- Outer shell of a toy robot's right leg. It closes on an inner shell, with a 1.5 mm steel lever between them.
- Datum: hip axis on the plane between the shells; x outward, y forward, z up.
- A 4 mm hip rod runs along x at y 0, z 0. Its clip begins at x 13.9.
- A 3 mm ankle pin lies at y 0, z −100, its 5.4 mm head outside. The foot's frame reaches x 7.8. The foot, up to 46 mm wide where the leg covers it, turns inside the leg.
- The lever has a 2.9 mm hole at y 15, z −42.5 for joining the shells.
- A steel link, 1.5 mm thick and up to 8.8 mm wide, hangs in the lever's plane from a rod at y 24, z 0 down to the foot. Lever and link both pass through the top of the leg.
- The leg swings ±8.3° in an opening of the body's floor at z −15, whose edges are at x 18.6, y −17.9 and y 44.4. No gap there may reach 5 mm.
- Up to 50 N on the foot, mostly carried by the lever.
- 100,000 a year.

Since the lever takes the push on the foot, the shell has to guide the pins, hold its shape and look right. ABS does that, moulded 1.8 mm thick and painted silver.

A narrow eye rises to the hip rod with a 4.15 mm bore. The ankle boss has a 3.15 mm bore and a well for the pin's head at x 27. One screw goes in through a well at the knee, passes the lever's hole and pulls the shells together.

The finger gap shapes the top. At the body's floor the shell is 13.8 mm wide, which leaves 4.8 mm at the side while the leg stands in its middle place, and only below does it flare, to 28 mm at the ankle, to clear the foot. With the foot back, the front top edge at z −10.5 would drop to z −16.3, below the floor, and open the gap. A lip up to z −5 keeps it filled, with about 4 mm left. The back is as tight: with the foot forward, the outer corner of its top edge swings away from the opening's edge. From a back edge at y −15, drawn in by 0.5 mm at this corner, it would come to y −12.8 and leave 5.1 mm. So the back edge lies at y −15.2 and is drawn in there by its draft alone, 0.2 mm. That leaves 4.6 mm at this corner, and about 0.35 mm to run in with the foot back. The inner shell meets this one along the back edge, so its designer is asked for the same: y −15.2 at the seam, and nothing but draft for the first 15 mm from it. Shin ribs, roll and spur are styling.

The model, in CadQuery:

```python
"""Right outer leg."""

from math import atan2, cos, radians, tan
import cadquery as cq


def rect(u0, u1, v0, v1):
    return [(u0, v0), (u1, v0), (u1, v1), (u0, v1)]


WALL = 1.8
DRAFT = 1.0
SCREW_HOLE = 2.9
WELL_D, WELL_TUBE, SEAT = 6.0, 8.8, 2.0  # a screw well's bore, outside and floor
MAIN_HOLE = 4.15
ROD_HOLE = 3.15
LEG_L = 100
LINK_SPAN = 24
LINK_T = 1.5
LEG_TOP, KNEE_BOSS, ROLL, ROLL_R, ROLL_H = -10.5, (15, -42.5), (40.4, -70.6), 9, 24
LEG_FRONT = [(13.8, 0), (13.8, -15), (20, -27, 20), (20, -65), (28, -100), (28, -115)]  # x, z
LEG_BACK_EDGE = [(-33, -87.5), (-15.2, -60), (-15.2, LEG_TOP)]  # its top keeps the back of the opening filled while the foot is forward
LEG_FRONT_EDGE = [(41, LEG_TOP), (41, -22), (49, -31), (49, -39), (40, -50), (40, -73)]
LEG_LIP_H = (13.4, 0.3)  # a lip fills the front of the opening while the leg is back: its height, and how far its end is drawn in
leg_lip = lambda thicker, drawn_in: [(39.4 - thicker, -16), (40.9 - drawn_in, -16), (42.3 - drawn_in, -5, 0.6), (40.4 - thicker, -5, 0.6)]
LEG_ARCH = [(28, -73.5), (15, -80, 16), (8, -LEG_L - 7.5, 7), (-5, -LEG_L - 7.5, 7)]
LEG_CHAMFER = [(0, 0, 0), (15, 0, 0.3), (29, 9, 8)]  # x, and how far back and front are drawn in
SPUR = [(-10, -51), (-15, -54.5), (-22, -60.5), (-26.5, -61), (-30, -68), (-28.8, -69.7), (-39, -85), (-38, -88.5), (-10, -88.5)]
SPUR_ROOM, SPUR_H = [(0, -48), (-15, -56), (-25, -62), (-28.6, -70), (-38.8, -85), (-38.8, -99), (0, -99)], 16.5
ARCH_BEAD = [(36, -73), (28, -73), (15.4, -79.6, 16), (10.5, -96), (6.5, -94), (11.5, -76.5, 18), (27, -68.5, 10), (36, -66)]
SHIN_PANEL, SHIN_RIBS = [(6, -45), (15.5, -27), (37, -27), (37, -64), (16.5, -64)], 7
KNEE_D, KNEE_H, ANKLE_D, ANKLE_OUT, ANKLE_SEAT, HIP_EYE_H = 15, 24, 16, 30.5, 27, 13.8
FRAME_T = 0.8
FRAME_HALF = 7


def outline(sketch, corners, inset=0.0):
    """The closed wire through the corners (u, v, radius), drawn in by inset."""
    points = [cq.Vector(c[0], c[1]) for c in corners]
    hand = 1 if sum(a.cross(b).z for a, b in zip(points, points[1:] + points[:1])) > 0 else -1
    bends = []
    for k, (p, corner) in enumerate(zip(points, corners)):
        a = (p - points[k - 1]).normalized()
        b = (points[(k + 1) % len(points)] - p).normalized()
        angle = atan2(a.cross(b).z, a.dot(b))
        left = cq.Vector(-a.y - b.y, a.x + b.x).normalized()
        p = p + left * (hand * inset / cos(angle / 2))
        if len(corner) > 2:
            r = max(corner[2] - inset * hand * (1 if angle > 0 else -1), 0.25)
            run, bulge = r * abs(tan(angle / 2)), r / cos(angle / 2) - r
            bends.append((p - a * run, p + left * (bulge if angle > 0 else -bulge), p + b * run))
        else:
            bends.append((p,))
    sketch = sketch.moveTo(bends[0][0].x, bends[0][0].y)
    for bend, following in zip(bends, bends[1:] + bends[:1]):
        if len(bend) > 1:
            sketch = sketch.threePointArc((bend[1].x, bend[1].y), (bend[2].x, bend[2].y))
        if (following[0] - bend[-1]).Length > 1e-6:
            sketch = sketch.lineTo(following[0].x, following[0].y)
    return sketch.wire()


def is_flat(face):
    """Whether a lofted face has straight edges and lies in a plane."""
    if face.geomType() != "BSPLINE":
        return False
    if any(e.Length() - (e.endPoint() - e.startPoint()).Length > 1e-6 for e in face.Edges()):
        return False
    normal = face.normalAt()
    corners = [v.Center() for v in face.Vertices()]
    return all(abs(normal.dot(c - corners[0])) < 1e-6 for c in corners)


def flattened(face):
    edges = [cq.Edge.makeLine(e.startPoint(), e.endPoint()) for e in face.Edges()]
    return cq.Face.makeFromWires(cq.Wire.assembleEdges(edges))


def stack(sections):
    """A ruled loft along x through sections (level, corners, inset)."""
    wires = [outline(cq.Workplane("YZ", origin=(x, 0, 0)), corners, inset).val() for x, corners, inset in sections]
    loft = cq.Solid.makeLoft(wires, True)
    faces = [flattened(f) if is_flat(f) else f for f in loft.Faces()]
    return cq.Workplane(obj=cq.Solid.makeSolid(cq.Shell.makeShell(faces)))


def pad(corners, start, end, inset=0.0, draft=DRAFT):
    """A drafted extrusion along x that narrows from start to end. With inset: the room under a wall that thick."""
    end -= inset
    return stack([(start, corners, inset), (end, corners, inset + (end - start) * tan(radians(draft)))])


def turned(profile, at):
    """A revolve of corners (radius, level) about the line along x through at (y, z)."""
    return (
        cq.Workplane("XY", origin=(0, at[0], at[1]))
        .polyline([(level, r) for r, level in profile])
        .close()
        .revolve(360, (0, 0, 0), (1, 0, 0))
    )


def post(at, d, start, end, draft=0.6):
    """A pin or bore, d across at start, that narrows toward end (or widens, with a negative draft)."""
    return turned([(0, start), (d / 2, start), (d / 2 - abs(end - start) * tan(radians(draft)), end), (0, end)], at)


def bearing(at, d, start, end, land=2.8):
    """A long hole for a shaft: true to size along its land, then opening with draft to a lead-in."""
    wide = d / 2 + (end - start - land) * tan(radians(0.6))
    return turned([(0, start), (d / 2, start), (d / 2, start + land), (wide, end - 0.3), (wide + 0.3, end), (0, end)], at)


def well_bore(at, seam, root):
    wide = WELL_D / 2 + (root - seam) * tan(radians(0.6))
    return turned([(0, seam), (SCREW_HOLE / 2, seam), (SCREW_HOLE / 2, seam + SEAT), (WELL_D / 2, seam + SEAT), (wide, root), (0, root)], at)


def skin(inset, lower):
    rows = []
    for x, back, front in LEG_CHAMFER:
        side_view = [(y + back, z) for y, z in LEG_BACK_EDGE] + [(y - front, z) for y, z in LEG_FRONT_EDGE] + lower(back, front)
        rows.append((x, side_view, inset + x * tan(radians(DRAFT))))
    flare = (
        outline(cq.Workplane("XZ", origin=(0, 70, 0)), [(-5, 0), *LEG_FRONT, (-5, -115)])
        .extrude(130)
        .translate((-inset, 0, 0))
    )
    return (
        stack(rows)
        .intersect(flare)
        .union(post(ROLL, 2 * (ROLL_R - inset), 0, ROLL_H - inset, DRAFT))
        .union(pad(SPUR_ROOM if inset else SPUR, 0, SPUR_H, inset, draft=7))
    )


def leg_half():
    """The half on the +x side of the seam."""
    ankle, face, gap = (0, -LEG_L), LEG_FRONT[-3][0], LINK_T / 2
    eye = [(-2, LEG_TOP - 1), (2, LEG_TOP - 1), (2, -4), (4.2, -2.5, 2), (4.2, 4.2, 4), (-4.2, 4.2, 4), (-4.2, -2.5, 2), (-2, -4)]
    height, back = LEG_LIP_H
    half = (
        skin(0, lambda back, front: LEG_ARCH)
        .union(pad(ARCH_BEAD, 18, 25.6, draft=3))
        .union(pad(eye, gap + 0.1, HIP_EYE_H - 0.1, draft=0.6))
        .union(post(KNEE_BOSS, KNEE_D, face - 1, KNEE_H, 6))
        .union(post(ankle, ANKLE_D, 24, ANKLE_OUT, 6))
        .union(stack([(x, leg_lip(back, back * x / height), x * tan(radians(DRAFT))) for x in (0, height)]))
    )

    border = (
        stack([(face - 1, SHIN_PANEL, -1.5), (face + 1, SHIN_PANEL, -1)])
        .cut(stack([(face - 2, SHIN_PANEL, 0.3), (face + 2, SHIN_PANEL, -0.1)]))
        .intersect(pad(rect(0, 15, -62, -29), face - 1, face + 2, draft=5))
    )
    half = half.union(border)
    panel = cq.Workplane("YZ", origin=(face - 2, 0, 0)).polyline(SHIN_PANEL).close().extrude(4)
    for k in range(SHIN_RIBS + 1):
        y = 34.6 - 3.5 * k
        rib = pad(rect(y - 1.45, y + 1.45, -70, -20), face - 1, face + 0.8, draft=25)
        half = half.union(rib.intersect(panel))

    room = (
        skin(WALL, lambda back, front: [(40 - front, -125), (-45 + back, -125)])
        .union(post(ankle, ANKLE_D - 2 * WALL, 22, ANKLE_OUT - WALL, 2))
        .cut(post(KNEE_BOSS, WELL_TUBE, gap, 25, -0.6))
        .cut(post(ankle, 7, FRAME_HALF + FRAME_T + 0.2, 30, -0.6))
        .cut(post(ankle, WELL_TUBE, ANKLE_SEAT - WALL, 31, -0.6))
    )
    return (
        half.cut(room)
        .cut(pad(rect(-8, LINK_SPAN + 7, LEG_TOP - 4, LEG_TOP + 0.5), 0, gap + 0.3))
        .cut(post(ROLL, 9, ROLL_H + 1, ROLL_H - 0.6, 30))
        .cut(bearing((0, 0), MAIN_HOLE, gap, HIP_EYE_H))
        .cut(post(ankle, WELL_D, ANKLE_OUT + 1, ANKLE_SEAT, 2))
        .cut(well_bore(KNEE_BOSS, gap, 30))
        .cut(bearing(ankle, ROD_HOLE, FRAME_HALF, ANKLE_SEAT))
    )


result = leg_half()
```
